This is the piston of a double-acting crusher cylinder with a 210 mm bore, working at up to 38 MPa on either side.

Datum: the rod's shoulder, where the 140 mm rod steps down. Below it the rod has a register of 104.9 mm, 20 mm long, with an O-ring, and then a full M100 × 3 thread from 26 to 71 mm. The chamber between the cylinder's two end stops is 293 mm long and the stroke must be 218 mm; the piston's faces are the stops. Closing presses the piston on the shoulder. Opening pulls it off the rod with up to 987 kN, as the oil also gets between piston and shoulder. It must not unscrew, and must not touch the bore with steel. The oil carries some dirt. Make 120 a year.

The stroke fixes the length: 293 - 218 = 75 mm. After a 105 mm register, 22 mm deep, that leaves 53 mm of M100 × 3 thread, of which 45 mm engage. With about half of that cylinder in shear, 987 kN gives some 140 MPa, which C45 takes. It is turned, grooved and threaded in one chucking, so the grooves run true to the register.

The body is 209.6 mm. Two fabric bands, each 20 mm wide, carry it in the bore and keep steel off steel. Between them one double-acting seal sits in a 15 mm groove, with a back-up ring on either side, as the pressure comes from both. All lands are 5 mm.

An M10 set screw goes in radially against the rod's thread and stops the piston from unscrewing. Its hole lies under the lower band, well away from the seal. Two 14 mm holes in the end face take a pin spanner.

CAD program (FreeCAD, mm):

```python
"""Piston."""

import FreeCAD as App
import Part
from FreeCAD import Vector

LEAD_IN = 1
BORE = 210
PISTON_L = 75
PISTON_SEAT = 105
PISTON_SEAT_L = 20
PISTON_THREAD = 100
PISTON_SEAL = (190, 30, 15)
PISTON_BANDS = [(207, 5, 20), (207, 50, 20)]
PISTON_LOCK = 60
SEAL_PLAY = 0.4  # between the piston and the bore, on the diameter
UP = Vector(0, 0, 1)


def turned(*steps):
    """A turned piece about z, its section through points (diameter, z)."""
    points = [Vector(d / 2, 0, z) for d, z in steps]
    section = Part.Face(Part.makePolygon(points + points[:1]))
    return section.revolve(Vector(0, 0, 0), UP, 360)


def hung_band(inside, outside, start, width):
    """A ring or groove that starts so far under z = 0."""
    return turned((inside, -start - width), (outside, -start - width), (outside, -start), (inside, -start))


PISTON_D = BORE - SEAL_PLAY
PISTON_WALL = (PISTON_D - PISTON_THREAD) / 2

piston = turned(
    (PISTON_THREAD, -PISTON_L),
    (PISTON_D - 2 * LEAD_IN, -PISTON_L),
    (PISTON_D, -PISTON_L + LEAD_IN),
    (PISTON_D, -LEAD_IN),
    (PISTON_D - 2 * LEAD_IN, 0),
    (PISTON_SEAT + 2 * LEAD_IN, 0),
    (PISTON_SEAT, -LEAD_IN),
    (PISTON_SEAT, -PISTON_SEAT_L - 2),
    (PISTON_THREAD, -PISTON_SEAT_L - 2),
)

for root, start, width in (PISTON_SEAL, *PISTON_BANDS):
    piston = piston.cut(hung_band(root, BORE, start, width))

# lock screw: a clearance hole, then an M10 thread through to the bore
lock = Vector(PISTON_D / 2, 0, -PISTON_LOCK)
inward = Vector(-1, 0, 0)
piston = piston.cut(Part.makeCylinder(11 / 2, PISTON_WALL - 26, lock, inward))
piston = piston.cut(Part.makeCylinder(10 / 2, PISTON_WALL + 3, lock, inward))

for y in (150 / 2, -150 / 2):  # for a pin spanner
    piston = piston.cut(Part.makeCylinder(14 / 2, 15, Vector(0, y, -PISTON_L), UP))

result = piston
Part.show(result)
```
